- In the sprung nose leg of a 45 kg drone, this part sits at the foot of the strut, which swivels, and makes the sliding fork turn with it.
- Strut: round, 17 mm, upright; its axis is the datum. Its lower end is bored 10.1 mm, and the fork's 10 mm piston slides in there.
- Guides: two shoulder screws of 6 mm, 14.5 mm to the left and right of the axis. They rise from the fork and slide through this part.
- Between the fork's top face and the guides' 10 mm heads there are 30 mm. At least 17 mm must remain as spring travel.
- The spring presses the heads down on this part with 51 N when the wheel hangs free.
- A side push of 40 N at the wheel, with 8 mm of trail, twists the fork by 0.3 N m.
- When the leg bottoms, the fork may strike the strut's end.
- It must come off the strut for repair. Outdoors, grit and wet grass. 100 a year.

Thickness and travel share the 30 mm between fork and screw heads. I make the block 11 mm thick: the guides get 11 mm of bearing length and the leg keeps 19 mm of travel.

It is milled from 7075 as a plain plate of 44 x 27 mm with 8 mm corners. All main holes run the same way, so one clamping does them. The strut's bore is 17.1 mm and the guide holes are 6.3 mm, loose enough to slide with some dirt. Between bore and guide hole 2.8 mm of metal remain. The twist puts only 0.32 / 0.029 = 11 N on each guide.

Two M4 set screws, from front and rear at mid height, hold the block on the strut against the spring's 51 N. They loosen with a hex key. Thread lock of medium strength goes on both: if they shook loose, the fork would drop off with its wheel. They press on a wall of only 3.45 mm round the piston, so they have flat points and are tightened to no more than 1 N m. That presses each with about 1 / (0.2 x 0.004) = 1250 N, and at a friction of 0.15 the two grip with 375 N. Set flush with the strut's end, the block doesn't take the blow alone when the leg bottoms: the fork meets the strut too.

The model, in CadQuery:

```python
"""Nose yoke."""

import cadquery as cq

STRUT_D = 17

GUIDE_X = 14.5
YOKE_T, YOKE_W, YOKE_L = 11, 44, 27
YOKE_BORE = STRUT_D + 0.1
GUIDE_HOLE = 6.3

yoke = (
    cq.Workplane("XY")
    .box(YOKE_W, YOKE_L, YOKE_T, centered=(True, True, False))
    .edges("|Z")
    .fillet(8)
    .faces(">Z")
    .workplane(origin=(0, 0, YOKE_T))
    .hole(YOKE_BORE)
    .faces(">Z")
    .workplane(origin=(0, 0, YOKE_T))
    .pushPoints([(-GUIDE_X, 0), (GUIDE_X, 0)])
    .hole(GUIDE_HOLE)
)

rod = (
    cq.Workplane("XZ", origin=(0, 0, YOKE_T / 2))
    .circle(4 / 2)
    .extrude(YOKE_L / 2, both=True)
)

result = yoke.cut(rod)
```
